So that a bare processor never has to be set on its fragile contacts by hand, this part holds it under its heat sink, and both go on and off the socket as one. Take the sink's underside as z 0: the 56.5 × 76 mm package has its underside at z −6.2, and its 50 × 68 mm lid reaches z −0.2; the sink, 58 × 96 mm below, has its top edge at z 5, in 9.2 mm wide notches 48.6 mm from the middle at both ends. The socket's top is at z −4.5, with 9.2 mm wide pockets down to z −7.9 at the package's ends, reaching 40.8 mm from the middle. It carries 110 g, is opened only for repairs, sits beside a 150 W chip, and 200,000 are made a year.

The part must grip two things, one above and one below, so it is a thin frame with two pairs of snap clips. It is moulded in flame-retardant polycarbonate, which is tough and stands the heat.

The frame is 1.5 mm thick and lies against the sink. Its window leaves 0.2 mm round the lid, which places the processor. Two clips reach down past the package's ends into the socket's pockets, and two reach up over the sink's edge in its notches.

Each clip is 8 mm wide with an arm 1 mm thick, and its barb catches 0.45 mm of the edge. The lower arm bends over 4.75 mm, so the strain is 1.5 × 1 × 0.45 / 4.75² = 3.0 %. Polycarbonate takes about 4 % now and then, which suits a part opened only for repairs.

Openings in the frame face each barb. Through them the mould's steel forms the catching faces, so the tool needs no slides.

The part in OpenSCAD (millimetres):

```openscad
/*
Processor carrier. Clips the processor under its sink, so that both go on and off the socket as one.
Here z 0 is the carrier plate's underside; the sink's underside, the brief's z 0, lies at z 1.5.
*/

$fn = 96;

BOARD_Z = 4;
BOARD_T = 2.4;
DECK = BOARD_Z + BOARD_T;
// heights
CHIP_TOP = 8.5;
PAD_T = 0.2;
BASE_T = 2;
FRAME_T = 3;
BASE_Z = DECK + CHIP_TOP + PAD_T;
PACKAGE = [56.5, 76];
LID = [50, 68];
BASE = [58, 96];
SUBSTRATE_Z = [2.5, 4.2];
CARRIER_T = 1.5;
CLIP_W = 8;
CLIP_Y = BASE[1] / 2 + 0.6;
eps = 0.01;

// The carrier's clips, as [edge that it catches, root, catching face, way]: two under the package, two over the sink's frame.
carrier_clips = [
    [PACKAGE[1] / 2, 0, SUBSTRATE_Z[0] - 0.05 - (BASE_Z - DECK - CARRIER_T), -1],
    [CLIP_Y, CARRIER_T, CARRIER_T + BASE_T + FRAME_T + 0.05, 1]
];

// A plate's outline, with rounded corners.
module plate(w, h, r) {
    offset(r = r)
        square([w - 2 * r, h - 2 * r], center = true);
}

// A profile in y and z, as wide as a clip, at both ends of the carrier.
module pair(points) {
    for (end = [0, 1])
        mirror([0, end, 0])
            rotate([90, 0, 90])
                linear_extrude(CLIP_W, center = true)
                    polygon(points);
}

// A pair of clips, rooted in the plate by eps.
module carrier_arm(edge, root, catch, way) {
    pair([
        [edge - 0.45, root - way * eps],
        [edge + 1.2, root - way * eps],
        [edge + 1.2, root],
        [edge + 1.1, catch + way * 1.3],
        [edge + 0.3, catch + way * 1.3],
        [edge - 0.45, catch + way * 0.2]
    ]);
}

// What the mould's steel takes up before a pair of clips, from the far face of the plate to their barbs.
module carrier_room(edge, root, catch, way) {
    far = CARRIER_T - root;
    pair([
        [edge - 4, far],
        [edge - 4, far - way * eps],
        [edge + 0.2, far - way * eps],
        [edge + 0.2, far],
        [edge + 0.1, catch],
        [edge - 3.9, catch]
    ]);
}

module carrier() {
    difference() {
        union() {
            linear_extrude(CARRIER_T)
                difference() {
                    plate(BASE[0] - 2, 2 * CLIP_Y + 4, 2);
                    plate(LID[0] + 0.4, LID[1] + 0.4, 3);
                }
            for (clip = carrier_clips)
                carrier_arm(clip[0], clip[1], clip[2], clip[3]);
        }
        for (clip = carrier_clips)
            carrier_room(clip[0], clip[1], clip[2], clip[3]);
    }
}

carrier();
```
